Both front legs and the neck of a galloping display animal swing on one cross axle. From the middle outward, on each side, it passes a fixed 2 mm plate at 13 to 15 mm with a 4.00 mm hole, a neck bush at 15.2 to 17.7 mm with a 4.05 mm bore, a leg hub at 17.85 to 41.25 mm with a 4.00 mm bore, and a collar at 41.3 to 47.3 mm, held by two M3 set screws. The buyer slides the axle in by hand, and the legs swing about 75° at up to 40 strides a minute. A 30 N knock on the outside of a leg can tilt its hub with 1.5 N m. Indoor use, 200 pieces a year.

The bores fix the diameter, so what remains is fit, surface and strength. I grind the bar to 3.95 mm: 0.05 mm of play lets it slide through both plates by hand, and the ground surface suits the swinging hubs.

The knock decides the material. At 3.95 mm the section modulus is 6.05 mm³, so 1.5 N m gives about 250 MPa where the axle leaves the plate. That is around the yield of annealed 303 stainless, so I want cold-drawn bright bar, and this case must be tested.

The axle is plain from end to end, with no groove or shoulder to weaken it or stop it sliding in; the collars locate it. Its 102 mm length leaves 3.7 mm beyond each collar. Both ends have 0.3 mm chamfers to find the bores.

The part in FreeCAD (millimetres):

```python
"""Shoulder axle."""

import FreeCAD as App
import Part
from FreeCAD import Vector

EDGE = 0.3  # chamfer of turned pieces, bearing seats and axle holes
PIVOT_PLAY = 0.05
SHOULDER_AXLE_L = 102
AXLE_D = 4  # an axle slides through both plates by hand, and its two collars keep it there


def round_bar(diameter, length):
    bar = Part.makeCylinder(diameter / 2, length, Vector(0, 0, -length / 2))
    ends = [e for e in bar.Edges if isinstance(e.Curve, Part.Circle)]
    return bar.makeChamfer(EDGE, ends)


length = SHOULDER_AXLE_L

result = round_bar(AXLE_D - PIVOT_PLAY, length)
Part.show(result)
```
